Power and feedback cables of a 320 V servo motor end in this box on its back. Datum: centre of the box's underside, x toward the shaft, z up.

- The motor's flat top lies at z = -4.6. Foam and a loose plate fill the gap but carry nothing. M4 screws at (13.5, ±26) and (-25, ±17).
- Leads rise through two grommets in slots of 19 × 7.5, at (-20.5, ±7.75); the grommets suit a 3 mm floor.
- Power side, y below 0: terminal strip on two M2.5 at (1, -11.5) and (1, -27.5), z = 7; M4 earth screw at (-25.5, -26.5), z = 8.
- Feedback side: two sockets on M2.5 at (1, 14) and (1, 20), z = 7.
- Front wall: PG16 gland at y = -16.5, twelve-pin receptacle with a 13.5 mm body and four M2.5 on a 17 mm square at y = 16.5, both at z = 15.5.
- Lid: M3 on a 70 mm square, over 2 mm foam.
- Earth must reach motor and lid. IP54; 5,000 a year.

Seats at several heights, a dividing wall and an earth path in one piece call for die casting, in A380.

The box is cast 84.5 mm square at its foot and 31 mm high. A wall 2.2 mm thick at its top parts power from feedback, and is earthed because it is cast on. Four feet, 4.6 mm high, stand bare on the motor and take the screws' force, so the foam is squeezed by a set amount. Four stops, 1.35 mm high, do the same under the lid. Both carry earth.

The front wall is milled flat at 41.2 mm. It is over 5 mm thick, which gives the gland's coarse thread nearly four turns; the other walls are about 3 mm at the top. The lid's corner bosses are cored from below, 19 mm deep, so they don't freeze porous.

Raised pads bring strip and sockets to their height, and give their screws more thread than the 3 mm floor would.

The part in build123d (millimetres):

```python
"""Terminal box."""

import math
from build123d import *

CORE_DRAFT = 2  # outer walls, bosses and cored pockets; the raised pads have twice as much
CAVITY_DRAFT = 1.5  # inner walls and the dividing wall
BOSS_D = 7
BOX_W, BOX_H, BOX_R, BOX_FOOT_R = 84.5, 31, 7, 1.5
BOX_FACE = 41.2  # the machined wall that carries the gland and the receptacle
BOX_INSIDE, BOX_FRONT_INSIDE, BOX_FLOOR = 76, 36, 3
PARTITION_T = 2.2  # an earthed wall between the power side and the feedback side
LID_PITCH = 70
LID_SCREW = 3
LID_BOSS_D, LID_BOSS_R, BOX_INNER_R, LID_THREAD_DEPTH = 10, 3.5, 2.2, 8
BOSS_POCKET_D, BOSS_POCKET = 6.5, 19  # the lid's bosses are cored from below
PLATE_T = 1.9
GASKET_GAP = 1.35
STOP_D = 5.4
FOOT_D = 7.4
FOOT_H = PLATE_T + 2 * GASKET_GAP
LID_SEAT = BOX_H + GASKET_GAP
BOX_SCREW = 4
BOX_SCREW_FRONT, BOX_SCREW_REAR = (13.5, 26), (-25, 17)  # along and across
WAY_AT, WAY_L, WAY_W, WAY_SIDE = -20.5, 19, 7.5, 4  # a slot for the phase leads, and one that the feedback plugs pass
STRIP_AT, STRIP_Y, STRIP_SEAT = 1, -19.5, 7
STRIP_PITCH = 8
STRIP_SCREW = 2.5
EARTH_AT = (-25.5, -26.5)
EARTH_SEAT = 8
EARTH_BOSS_D = 8
EARTH_SCREW = 4
SOCKET_SCREW = 2.5
THERMAL_PLUG, RESOLVER_PLUG = (2, 14, -1), (8, 20, 1)  # poles, place of the socket's screw across the box, and the side of it on which the socket lies
FITTING_Y, FITTING_Z = 16.5, 15.5
GLAND_THREAD = 22.5
RECEPTACLE_PITCH = 17
RECEPTACLE_SCREW = 2.5
RECEPTACLE_HOLE = 14
PITCH = {2.5: 0.45, 3: 0.5, 4: 0.7, 5: 0.8, 6: 1}
TAP_DRILL = {2.5: 2.05, 3: 2.5, 4: 3.3, 5: 4.2, 6: 5}
CLEARANCE = {2.5: 2.9, 3: 3.4, 4: 4.5, 5: 5.5}
UP = (Align.CENTER, Align.CENTER, Align.MIN)
DOWN = (Align.CENTER, Align.CENTER, Align.MAX)
CORNERS = [(1, 1), (-1, 1), (-1, -1), (1, -1)]
LID_SPOTS = [(i * LID_PITCH / 2, j * LID_PITCH / 2) for i, j in CORNERS]
BOX_SPOTS = [(x, j * y) for x, y in (BOX_SCREW_FRONT, BOX_SCREW_REAR) for j in (-1, 1)]
STRIP_SPOTS = [(STRIP_AT, STRIP_Y + j * STRIP_PITCH) for j in (-1, 1)]
SOCKET_SPOTS = [(STRIP_AT, y) for _, y, _ in (THERMAL_PLUG, RESOLVER_PLUG)]
POWER_WAY, SIGNAL_WAY = [(WAY_AT, j * (WAY_SIDE + WAY_W / 2)) for j in (-1, 1)]
RECEPTACLE_SPOTS = [(i * RECEPTACLE_PITCH / 2, j * RECEPTACLE_PITCH / 2) for i, j in CORNERS]


def tan(degrees):
    return math.tan(math.radians(degrees))


BOX_FRONT = Plane.YZ.offset(BOX_FACE)


def half_section(*corners):
    """A section to revolve about Z. A corner is (radius, z), or (radius, z, fillet)."""
    with BuildSketch(Plane.XZ) as section:
        Polygon(*[corner[:2] for corner in corners], align=None)
        for r, z, size in (corner for corner in corners if len(corner) == 3):
            fillet(section.vertices().sort_by_distance((r, z, 0))[0], size)
    return section.sketch


def drill_depth(thread, depth):
    return depth + 2 * PITCH[thread]


def blind_hole(d, depth):
    """A drilled hole from z = 0 down, with the drill's point."""
    with BuildPart() as hole:
        revolve(half_section((0, 0), (d / 2, 0), (d / 2, -depth), (0, -depth - d / 2 / tan(59))), Axis.Z)
    return hole.part


def tapped_hole(thread, depth):
    with BuildPart() as hole:
        Cylinder(thread / 2, depth, align=DOWN)
        add(blind_hole(TAP_DRILL[thread], drill_depth(thread, depth)))
    return hole.part


def cone(d, length):
    """A drafted boss or cored pocket from z = 0 up; d is its wide end."""
    with BuildPart() as boss:
        Cone(d / 2, d / 2 - length * tan(CORE_DRAFT), length, align=UP)
    return boss.part


def boss(d, height):
    """A drafted boss with a rounded foot, from z = 0 up."""
    r, foot = d / 2, d / 2 + 1.2
    with BuildPart() as stud:
        revolve(half_section((0, -1), (foot, -1), (foot, 0), (r + height * tan(CORE_DRAFT), 0, 0.7), (r, height), (0, height)), Axis.Z)
    return stud.part


def lead_way(more=0):
    """A slot for leads, or one that is wider by so much a side."""
    with BuildSketch() as way:
        SlotOverall(WAY_L + 2 * more, WAY_W + 2 * more)
    return way.sketch


def lead_ways():
    """Both slots, as they lie in the floor of the terminal box."""
    with BuildSketch() as ways:
        with Locations(POWER_WAY, SIGNAL_WAY):
            add(lead_way())
    return ways.sketch


def box_opening(corner, partition=0):
    """The box's mouth, with a boss of that width round the lid screw in each corner, and a wall of that thickness down its middle."""
    with BuildSketch() as mouth:
        with Locations(((BOX_FRONT_INSIDE - BOX_INSIDE / 2) / 2, 0)):
            Rectangle(BOX_FRONT_INSIDE + BOX_INSIDE / 2, BOX_INSIDE)
        with GridLocations(LID_PITCH + corner, LID_PITCH + corner, 2, 2):
            RectangleRounded(2 * corner, 2 * corner, LID_BOSS_R, mode=Mode.SUBTRACT)
        if partition:
            Rectangle(BOX_W, partition, mode=Mode.SUBTRACT)
        fillet([v for v in mouth.vertices() if abs(v.Y) > BOX_INSIDE / 2 - 0.1 or v.X > BOX_FRONT_INSIDE - 0.1 or v.X < 0.1 - BOX_INSIDE / 2], BOX_INNER_R)
    return mouth.sketch


def box_casting():
    with BuildPart() as room:
        extrude(box_opening(LID_BOSS_D, PARTITION_T).faces().sort_by(Axis.Y)[0], BOX_H - BOX_FLOOR, dir=(0, 0, -1))
        draft(room.faces().filter_by(Plane.XY, reverse=True), Plane.XY, -CAVITY_DRAFT)
        fillet(room.edges().group_by(Axis.Z)[0], 1)
        mirror(about=Plane.XZ)
    with BuildPart() as casting:
        with BuildSketch():
            RectangleRounded(BOX_W, BOX_W, BOX_R)
        extrude(amount=BOX_H, taper=CORE_DRAFT)
        fillet(casting.faces().sort_by(Axis.Z)[0].edges(), BOX_FOOT_R)
        with Locations((0, 0, BOX_H)):
            add(room.part, mode=Mode.SUBTRACT)
        with BuildSketch(Plane.XY.offset(BOX_FLOOR)):  # seats of the terminal strip, the sockets and the earth screw
            with Locations((STRIP_AT, STRIP_Y), (STRIP_AT, -STRIP_Y)):
                SlotCenterToCenter(2 * STRIP_PITCH, BOSS_D + 1, rotation=90)
        extrude(amount=STRIP_SEAT - BOX_FLOOR, taper=2 * CORE_DRAFT)
        fillet(casting.edges(Select.LAST).group_by(Axis.Z)[0], 1)
        with Locations((*EARTH_AT, BOX_FLOOR)):
            add(boss(EARTH_BOSS_D, EARTH_SEAT - BOX_FLOOR))
        with Locations(*LID_SPOTS):
            add(cone(BOSS_POCKET_D, BOSS_POCKET), mode=Mode.SUBTRACT)
        with Locations(*[(x, y, BOX_H) for x, y in LID_SPOTS]):
            add(cone(STOP_D, GASKET_GAP))
        with Locations(*BOX_SPOTS):
            add(boss(FOOT_D, FOOT_H), rotation=(180, 0, 0))
    return casting.part


with BuildPart() as box:
    add(box_casting())
    split(bisect_by=BOX_FRONT, keep=Keep.BOTTOM)
    extrude(lead_ways(), BOX_FLOOR, mode=Mode.SUBTRACT)
    with Locations(*BOX_SPOTS):
        Hole(CLEARANCE[BOX_SCREW] / 2)
    with Locations(*STRIP_SPOTS):
        Hole(STRIP_SCREW / 2)
    with Locations(*SOCKET_SPOTS):
        Hole(SOCKET_SCREW / 2)
    with Locations(EARTH_AT):
        Hole(EARTH_SCREW / 2)
    with Locations(*[(x, y, LID_SEAT) for x, y in LID_SPOTS]):
        add(tapped_hole(LID_SCREW, LID_THREAD_DEPTH), mode=Mode.SUBTRACT)
    with BuildSketch(BOX_FRONT):
        with Locations((-FITTING_Y, FITTING_Z)):
            Circle(GLAND_THREAD / 2)
        with Locations((FITTING_Y, FITTING_Z)):
            Circle(RECEPTACLE_HOLE / 2)
            with Locations(*RECEPTACLE_SPOTS):
                Circle(RECEPTACLE_SCREW / 2)
    extrude(amount=BOX_FRONT_INSIDE - BOX_FACE - 2, mode=Mode.SUBTRACT)

result = box.part
```
